Please design the plate that backs one side of a small robot cube. It is glued to the outside of a 0.127 mm circuit film, which would otherwise flex under the magnet that it carries.

Take the middle of the film's outer face as datum. The film is flat over 8.24 mm square or a little more, then stops or curves away from you at R1.4 to R1.63. Two steel poles come through, at x = ±2.2225. Each is 1.27 mm in x and 3.175 mm in y, with R0.3 corners, and ends 0.504 mm out from the film. They are at different voltages. Only the poles may touch the next cube, so leave them at least 0.2 mm proud.

Each pole pulls outward with 1.6 N, through solder on the film's far side. The poles are soldered after the plate is on, with solder that melts at 139 °C. Yearly need: 384.

Between two live poles the plate must insulate, and it must stay flat through soldering. PPSU does both; it softens only near 220 °C. It is a flat outline, so I laser cut it from sheet, with no tooling.

The sheet is 0.254 mm thick, which leaves the poles 0.25 mm proud. If the film holds it at two edges, the section through a slot carries 1.6 N x 1.9 mm = 3.0 N·mm. Its modulus is (9 - 3.5) x 0.254² / 6 = 0.059 mm³, so the stress is 51 MPa against about 70 MPa at yield. That ignores the film's help.

A 9 mm square covers all of the flat film. It overhangs by up to 0.38 mm a side, where film that curves away has dropped by only 0.05 mm.

The slots are 1.6 x 3.5 mm with R0.45 corners. They leave 0.16 mm or more round each pole, so a jig can set the poles' position without the plate getting in the way.

The model, in CadQuery:

```python
"""Side stiffener."""

import cadquery as cq

STIFFENER, STIFFENER_T = 9, 0.254
ROD_L = 3.175
POLE_W = 1.27
SLOT_W, SLOT_L, SLOT_R = 1.6, 3.5, 0.45
POLE_X = (ROD_L + POLE_W) / 2
POLES = [(-POLE_X, 0), (POLE_X, 0)]

slots = (
    cq.Workplane("XY")
    .pushPoints(POLES)
    .rect(SLOT_W, SLOT_L)
    .extrude(STIFFENER_T)
    .edges("|Z")
    .fillet(SLOT_R)
)

result = (
    cq.Workplane("XY")
    .rect(STIFFENER, STIFFENER)
    .extrude(STIFFENER_T)
    .cut(slots)
)
```
